- Large gear of the first of two stages that roll a robot's forearm.
- Driven by a pinion with module 1.25, 20 teeth and 20° pressure angle, 22 mm wide, from 5 to 27 mm from the gear case's floor; centre distance 85.625 mm.
- It sits on a shaft of 28.04 mm. The seat runs 26 mm from the gear case's floor to a 38 mm shoulder. A bearing flange takes up the first 3 mm.
- The shaft has a seat for an 8 mm key.
- Room round the shaft: 81 mm radius.
- Torque: about 210 N m peak, in both directions, at up to 145 rpm, in oil.
- Number needed: 150 a year.

The centre distance fixes 117 teeth, a ratio of 5.85. The tip is then 148.75 mm across, which leaves 6.6 mm to the edge of the room.

Tooth force is 210 / 0.0731 = 2.9 kN. On a 20 mm face against the small pinion, that gives roughly 1,200 MPa of flank pressure. Soft steel would pit, so the wheel is turned and hobbed from 16MnCr5, then case-hardened, with its bore ground.

The 20 mm width fits between shoulder and bearing flange with 3 mm to spare, and the 22 mm pinion overlaps it on both sides. The flanks aren't ground after hardening, so 0.1 mm is taken off the teeth for growth and run-out.

The bore is 28 mm, a 0.04 mm press on the shaft. That presses with 144 MPa on the 18 mm by 80 mm of seat that chamfers and keyway leave. At a friction of 0.12 the fit alone grips about 350 N m. The keyway, broached 3.3 mm deep, is a safeguard if it slips. The body is a plain disc.

The model, in CadQuery:

```python
"""Lay wheel. z = 0 is its face toward the gear case's floor, 6 mm from that floor; z = 20 lies against the shaft's shoulder."""

import math
import cadquery as cq

LEAD_IN = 1
BACKLASH = 0.1  # taken off each gear's teeth: a mesh has twice as much before it is hardened


def polar(radius, angle):
    return cq.Vector(radius * math.cos(math.radians(angle)), radius * math.sin(math.radians(angle)), 0)


def gear_outline(module, teeth):
    """20 degree involute teeth; a gap lies on +x."""
    angle, pitch = math.radians(20), module * teeth / 2
    foot, tip = math.hypot(pitch - module, module / math.tan(angle)), pitch + module
    root, waist = pitch - 1.25 * module, 0.55 * foot + 0.45 * tip

    def flank(radius, gap, side):
        roll = math.acos(min(pitch * math.cos(angle) / radius, 1))
        half_gap = (math.pi * module / 4 + BACKLASH / 2) / pitch + math.tan(roll) - roll - math.tan(angle) + angle
        return polar(radius, 360 * gap / teeth + side * math.degrees(half_gap))

    def rounding(share, out, gap, side):
        """A point between the root's flat and the flank's foot, as the hob's rounded tip leaves it."""
        radius, width = root + share * (foot - root), 0.27 * module + out * (flank(foot, 0, 1).y - 0.27 * module)
        return polar(radius, 360 * gap / teeth + side * math.degrees(width / radius))

    edges = []
    for k in range(teeth):
        edges += [
            cq.Edge.makeThreePointArc(flank(foot, k, -1), rounding(0.3, 0.66, k, -1), rounding(0, 0, k, -1)),
            cq.Edge.makeLine(rounding(0, 0, k, -1), rounding(0, 0, k, 1)),
            cq.Edge.makeThreePointArc(rounding(0, 0, k, 1), rounding(0.3, 0.66, k, 1), flank(foot, k, 1)),
            cq.Edge.makeThreePointArc(*[flank(r, k, 1) for r in (foot, waist, tip)]),
            cq.Edge.makeLine(flank(tip, k, 1), flank(tip, k + 1, -1)),
            cq.Edge.makeThreePointArc(*[flank(r, k + 1, -1) for r in (tip, waist, foot)]),
        ]
    return cq.Wire.assembleEdges(edges)


FIRST_4 = (1.25, 20, 117)


def tip(module, teeth):
    return module * (teeth + 2)


module = FIRST_4[0]
teeth = FIRST_4[2]
width = 20
bore = 28
key = 8
depth = 3.3

blank = (
    cq.Workplane("XY")
    .circle(tip(module, teeth) / 2)
    .circle(bore / 2)
    .extrude(width)
    .edges("%CIRCLE")
    .chamfer(LEAD_IN)
)
keyway = cq.Workplane("XY").box(bore / 2 + depth, key, width, centered=(False, True, False))  # DIN 6885
toothed = cq.Workplane("XY").add(gear_outline(module, teeth)).toPending().extrude(width)

result = blank.cut(keyway).intersect(toothed)
```
